Needed: a printed front label for a small instrument panel, read through a round window 64 mm across. 2,000 a year. Sizes are from the panel's centre.

- The panel is flat ABS, 80 mm across. Three screw wells with mouths 6.8 mm across open in it on a 35 mm radius, and must stay open for service.
- The panel has a screen opening 36 x 26, its corners rounded to 1.5 mm, centred 2 mm above the middle.
- Three key buttons, 3.5 mm across, come through 4.6 mm holes 20.5 mm below the middle, at -12, 0 and 12 mm. They stand 1.5 mm above the panel, travel 0.25 mm and must stay proud when pressed.
- Behind glass, up to about 70 °C.

The wells' mouths come within 31.6 mm of the centre, so a disc 63 mm across just clears them and still fills nearly the whole window. Anything larger would need notches round each screw.

Self-adhesive polycarbonate film, 0.25 mm thick, takes print and stays flat at 70 °C. A pressed button still stands 1 mm above it.

One stroke of a steel-rule die cuts the outline, the screen opening and the three holes. Bent steel rule needs room between neighbouring cuts, about 3 mm. Here the narrowest web, between an outer key hole and the rim, is 5.4 mm. The openings repeat the panel's own, so no ABS edge shows and no film overhangs a moving button.

The part in build123d (millimetres):

```python
"""Faceplate."""

from build123d import *

LCD_Y = 2
SCREEN_W = 36
SCREEN_H = 26
KEYS = [(x, -20.5) for x in (-12, 0, 12)]
KEY_HOLE = 4.6
FACE_D = 63
FACE_T = 0.25
UP = (Align.CENTER, Align.CENTER, Align.MIN)


def panel_openings():
    with BuildSketch(mode=Mode.PRIVATE) as openings:
        with Locations((0, LCD_Y)):
            RectangleRounded(SCREEN_W, SCREEN_H, 1.5)
        with Locations(KEYS):
            Circle(KEY_HOLE / 2)
    return openings.sketch


with BuildPart() as film:
    Cylinder(FACE_D / 2, FACE_T, align=UP)
    extrude(panel_openings(), FACE_T, mode=Mode.SUBTRACT)

result = film.part
```
